- The part carries hot electrical components on a satellite's 1.5 mm aluminium base deck and spreads their heat into it. The deck radiates to space.
- Components: a power transistor, 17 mm across flats, up to 16 W; and on two of the three places a resistor 30 mm across, up to 30 W. They don't run hot together. Each has an M5 stud 7.5 mm long.
- Datum: the middle of the seat, x outward from the spin axis, y away from a web.
- A cleat stands 34 mm toward the web.
- Under the deck a ring's inner edge runs from (35.6, -24) to (15.7, 24). Nothing that passes through the deck may land on it.
- One of the three places is a mirror image.
- Vacuum; no air cooling. The deck is left unpainted under the part, and a film of low-outgassing thermal grease fills the joint; the components stand on thermal grease too. 6 a year.

Thirty watts through one stud would make a hot spot in 1.5 mm sheet. A plate 68 by 64 mm spreads it over 4,350 mm², about 7 kW/m² on average. 6061-T6 conducts well and takes threads.

The studs set the thickness: 8 mm holds their 7.5 mm with the tips clear of the deck. The resistor stands near the middle, where its heat can spread all ways, and the transistor 29 mm outward, which leaves about 4 mm between them.

Three rivet holes lie near corners. The fourth is drawn in to (8, 24), because at (26, 24) its tail would land on the ring. All holes go straight through, so the same plate turned over fits the mirrored place. It is laser-cut, then drilled and tapped in a jig.

The model, in CadQuery:

```python
"""Deck doubler. Spreads the heat of a power transistor and a dump resistor into the deck's rim. Drawn about its middle; it is turned over for the other side of a web."""

import cadquery as cq

RIVET_HOLE = 4.1
STUD = (5, 7.5)
DOUBLER = (68, 64, 8)
DOUBLER_CORNER = 4
DOUBLER_RIVETS, RESISTOR_AT, TRANSISTOR_AT = [(-26, -24), (26, -24), (8, 24), (-26, 24)], (-8, 0), (21, 2)

half = DOUBLER[2] / 2
result = (
    cq.Workplane("XY")
    .box(*DOUBLER)
    .edges("|Z")
    .fillet(DOUBLER_CORNER)
    .copyWorkplane(cq.Workplane("XY", origin=(0, 0, half)))
    .pushPoints(DOUBLER_RIVETS)
    .hole(RIVET_HOLE)
    .copyWorkplane(cq.Workplane("XY", origin=(0, 0, half)))
    .pushPoints([RESISTOR_AT, TRANSISTOR_AT])
    .hole(STUD[0])
)
```
